A sensor head is bolted to the front of a forklift's mast, and these lugs are what it bolts to. There is one on each side of the centreline: 300 a year.

Datum: the front face and lower edge of the mast's steel cross tie, which is 65 high.
- The head's post is a channel, open toward the tie, whose sides are 130.5 apart inside. A shim of about 1.5 goes between each side and its lug.
- Each side has four 9 mm holes: 30 and 87 ahead of the tie, at 98 below and 7 above its lower edge.
- The channel's front wall is 115 ahead inside, with a 6 radius in its corners.

The head weighs about 15 kg, its centre 240 ahead of the tie. Allow for 3 g over floor joints. The head must come off for service without access from inside the post.

Since nobody can hold a nut inside the post, the lug itself carries the threads. That makes 9.53 mm plate a good choice: an M8 thread gets more than its own diameter of depth. The plate is S355, laser-cut, tapped and welded edge-on to the tie.

It reaches 105 ahead, which takes in both rows of screws and stays 10 clear of the post's front wall, and so clear of its corner radius. In height it runs from 118 below the tie's lower edge to 60 above, so it hangs well under the tie to reach the lower screws. Only the upper 60 can be welded, less 4 for the plate's rounded corner.

That is enough. At 3 g the head makes 15 x 9.81 x 3 x 0.24 = 106 N m, or 53 per lug. Over a section 56 high and 9.53 thick this is about 11 MPa.

The plate is flat and its holes go right through, so left and right are the same piece.

CAD program (FreeCAD, mm):

```python
"""Head lug, drawn lying flat: ahead of the tie is -x, and up is +y.
The tie's front face is at x = -305, and its lower edge at y = 2463."""

import FreeCAD as App
import Part
from FreeCAD import Vector

T10 = 9.53
OUTER_TOP = 2528
TIE_Y = -305
POST_Y = -425
POST_Z = 2335
POST_SCREWS = [(y, z) for y in (-335, -392) for z in (2365, 2470)]


def span(x0, x1, y0, y1, thickness, r):
    """A plate on the XY plane with its upright edges rounded."""
    plate = Part.makeBox(x1 - x0, y1 - y0, thickness, Vector(x0, y0, 0))
    upright = [e for e in plate.Edges if e.BoundBox.ZLength > thickness / 2]
    return plate.makeFillet(r, upright)


def holes(d, points, thickness):
    """Cutters for holes right through a plate on the XY plane."""
    return [Part.makeCylinder(d / 2, thickness + 2, Vector(x, y, -1)) for x, y in points]


part = span(POST_Y + 15, TIE_Y, POST_Z + 10, OUTER_TOP - 5, T10, 4)
part = part.cut(holes(8, POST_SCREWS, T10))

result = part
Part.show(result)
```
